In this point motor the reduction gears sit at the back and the output arm at the front. One rotating part has to join them, passing through a circuit board on the way. Datum: x from the rear bearing face.

- Bearings: 1.7 mm holes, at least 1.3 mm deep, in ABS faces at x 0 and 35.5; nothing supports it between.
- Driver: 10 teeth, module 0.4, shift +0.4, centres 8 mm, x 0.3 to 2.3; reduction 3 to 1; 5 N at stall.
- Output: toothed sector of a 160-tooth circle, module 0.4, shift −0.35, centres 34.4 mm, x 32.5 to 35.3; reduction 160 to 12; 11 N at stall.
- Pressure angle 20°.
- Board: 6.4 mm hole at x 28.5 to 30.1, threaded from behind during assembly.
- A screw boss stands 3.9 mm off the axis at x 2.4 to 6.8.
- 40,000 a year, about 19 rpm, greased.

The hole in the board rules the front end. A 12-tooth pinion of module 0.4, shifted by +0.35, is 5.8 mm over its tips and goes through with 0.3 mm all round. The 30-tooth wheel at the back is 12.6 mm across, so the part enters pinion first. The wheel ends at x 1.8, 0.6 mm short of the boss.

It is one acetal moulding, so wheel and pinion cannot slip against each other. At stall the stem carries 11 × 2.4 = 26 N mm. A 2.4 mm core alone would see about 10 MPa. Over this length I also want stiffness, so most of the stem has crossed ribs, 4 mm across and 1.2 mm thick, which two mould slides can form between them.

The pinion is 3.1 mm long and starts before the sector does. The stubs are 1.6 mm in diameter. End play is 0.15 mm at the back and 0.25 mm at the front of the long stem.

CAD program (CadQuery, mm):

```python
"""Stem gear. Carries the drive from the back of the case, under the motor and through the board, to the sector.

Z runs forward along the axis from the middle of the case; the rear bearing face, the brief's x 0, lies at z = -17.8.
"""

import math
import cadquery as cq

LEAD_IN = 0.3
PRESSURE_ANGLE = 20
SLOW_MODULE = 0.4  # of wheel and pinion, which carry 5 and 11 N at stall
STEM_WHEEL_TEETH = 30
THIRD_SHIFT = 0.4
STEM_TEETH = 12
SECTOR_SHIFT = 0.35
PINION_DEPTHS, WHEEL_DEPTHS = (0.9, 1.35), (1.1, 1.25)  # addendum and dedendum in modules; long wheel teeth stay in contact through the sockets' play
ROOT_ROUND = 0.22  # in modules
WHEEL_W = 1.5
WHEEL_STEP = 2
WHEEL_X = [-11.5 - k * WHEEL_STEP for k in range(4)]  # rear faces of the gear train's four wheels; the last is this part's
AXLE_D = 2.4
STUB_D, STUB_L = 1.6, 1.3
STEM_WEB, STEM_ACROSS = 1.2, 4
STEM_RIBS_X = -6
STEM_PINION_X, STEM_PINION_L = 14.2, 3.1
END_PLAY = 0.15  # at the back end
STEM_PLAY = 0.25  # at the front end of the long stem
BACK_PAD = -17.8
FRONT_PAD = 17.7


def sin(angle):
    return math.sin(math.radians(angle))


def cos(angle):
    return math.cos(math.radians(angle))


def tan(angle):
    return math.tan(math.radians(angle))


def polar(radius, angle):
    return radius * cos(angle), radius * sin(angle)


def level(z):
    return cq.Workplane("XY", origin=(0, 0, z))


def rod(diameter, z0, z1):
    """A cylinder along Z between two heights."""
    return level(z0).circle(diameter / 2).extrude(z1 - z0)


def teeth(z, module, count, shift):
    """Outline at height z of involute teeth with one on -Y."""
    pitch = module * count / 2
    addendum, dedendum = PINION_DEPTHS if shift > 0 else WHEEL_DEPTHS
    base, root, tip = pitch * cos(PRESSURE_ANGLE), pitch + module * (shift - dedendum), pitch + module * (shift + addendum)
    thick = module * (math.pi / 2 + 2 * shift * tan(PRESSURE_ANGLE))

    def involute(radius):
        angle = math.acos(min(base / radius, 1))
        return math.tan(angle) - angle

    def half(radius):
        return math.degrees(thick / 2 / pitch + involute(pitch) - involute(radius))

    foot = root + ROOT_ROUND * module
    start, step = max(base, foot), 360 / count
    middle_r = start + 0.45 * (tip - start)
    face = level(z).moveTo(*polar(foot, -90 - half(foot)))
    for k in range(count):
        middle = -90 + k * step
        if foot < start:
            face = face.lineTo(*polar(start, middle - half(start)))
        face = (
            face.threePointArc(polar(middle_r, middle - half(middle_r)), polar(tip, middle - half(tip)))
            .lineTo(*polar(tip, middle + half(tip)))
            .threePointArc(polar(middle_r, middle + half(middle_r)), polar(start, middle + half(start)))
        )
        if foot < start:
            face = face.lineTo(*polar(foot, middle + half(foot)))
        face = face.threePointArc(polar(root, middle + step / 2), polar(foot, middle + step - half(foot)))
    return face.close()


back, front = BACK_PAD + END_PLAY, FRONT_PAD - STEM_PLAY
ribs_l = STEM_PINION_X - STEM_RIBS_X
ribs = (
    level(STEM_RIBS_X).rect(STEM_ACROSS, STEM_WEB).extrude(ribs_l)
    .union(level(STEM_RIBS_X).rect(STEM_WEB, STEM_ACROSS).extrude(ribs_l))
)
stem = (
    rod(STUB_D, back - STUB_L, front + STUB_L)
    .faces("|Z").edges().chamfer(LEAD_IN)
    .union(rod(AXLE_D, back, front))
    .union(teeth(WHEEL_X[3], SLOW_MODULE, STEM_WHEEL_TEETH, -THIRD_SHIFT).extrude(WHEEL_W))
    .union(ribs)
    .union(teeth(STEM_PINION_X, SLOW_MODULE, STEM_TEETH, SECTOR_SHIFT).extrude(STEM_PINION_L))
)

result = stem
```
